Inside a motor, this part holds down the outer ring of the thrust bearing, 80 mm in diameter, when line pressure lifts the shaft with 665 N. Taking the ring's upper face as datum, the surrounding iron hub is 112 mm across and ends 0.2 mm lower; four M6 screws come up through it in 6.6 mm holes on a 97 mm circle and end 12.8 mm above the datum. A 48 mm shaft collar turns through the middle, the bearing's inner ring and seals must stay untouched, and the rotor's fins turn almost 38 mm above; the room is warm, with a little condensation, and we build 6,000 motors a year.

Only the outer ring may be touched, so the underside is recessed 2 mm inside a diameter of 72 mm. That leaves a pressing land from 72 to about 78 mm, where the ring's chamfer begins. The ring stands 0.2 mm above the hub, so the cap meets it first, and the screws spring the cap down until the ring is held without play.

The plate is 112 mm across, like the hub, and 5 mm thick. Its 50 mm bore clears the turning collar by 1 mm all round when the cap sits true. But only the screws centre it, and in their 6.6 mm holes it can slip 0.3 mm aside. That leaves 0.7 mm for the errors of a cast bore and two hole patterns. A 49 mm bore would leave 0.2 mm, which is too little.

The screws come up from below, and loose nuts under the rotor would be awkward to hold. The cap therefore carries the threads, in four bosses that rise to 10 mm. That gives ten turns of M6 in aluminium while the rest of the plate stays thin. Die casting in A380 makes the recess, bosses and bore in one shot. Only the flat underside outside the recess is faced, land and rim in one plane, so that the rim cannot meet the hub first, and the holes are tapped.

The model, in build123d:

```python
"""Bearing cap. Clamps the outer ring of the drive-end bearing."""

import math
from build123d import *

DIE_DRAFT = 1
CORE_DRAFT = 2
LOW_BEARING = (40, 80, 30.2)
CAP_D, CAP_WALL, CAP_T, CAP_PCD = 112, 5, 10, 97
SHAFT_COLLAR_D = 48


def outline(*corners, plane=Plane.XZ):
    """A closed outline through corners (u, v), or (u, v, radius) where it is rounded."""
    with BuildSketch(plane) as sketch:
        Polygon(*[corner[:2] for corner in corners], align=None)
        for u, v, *radius in corners:
            if radius:
                fillet(sketch.vertices().sort_by_distance((u, v, 0))[0], radius[0])
    return sketch.sketch


def turned(*corners):
    """The solid of an outline about z."""
    with BuildPart() as part:
        revolve(outline(*corners), Axis.Z)
    return part.part


def boss(d, height, draft=DIE_DRAFT):
    """Its top, d across, is z = 0."""
    return turned((0, 0), (d / 2, 0), (d / 2 + height * math.tan(math.radians(draft)), -height), (0, -height))


CAP_PLACES = PolarLocations(CAP_PCD / 2, 4, 45).locations
LOW_SEAT_R = LOW_BEARING[1] / 2


def cap_body():
    ring, bore = LOW_SEAT_R - 4, SHAFT_COLLAR_D / 2 + 1  # the cap can slip 0.3 aside on its screws
    with BuildPart() as cap:
        revolve(outline((bore, 2), (ring - 0.5, 2, 1), (ring, 0), (CAP_D / 2, 0), (CAP_D / 2 - 0.2, CAP_WALL, 0.5), (bore + 0.3, CAP_WALL)), Axis.Z)
        with Locations((0, 0, CAP_T)), Locations(CAP_PLACES):
            add(boss(11, CAP_T - 1, CORE_DRAFT))
        fillet(cap.edges(Select.NEW), 1)
    return cap.part


with BuildPart() as cap:
    add(cap_body())
    with Locations(CAP_PLACES):
        Hole(6 / 2)

result = cap.part
```
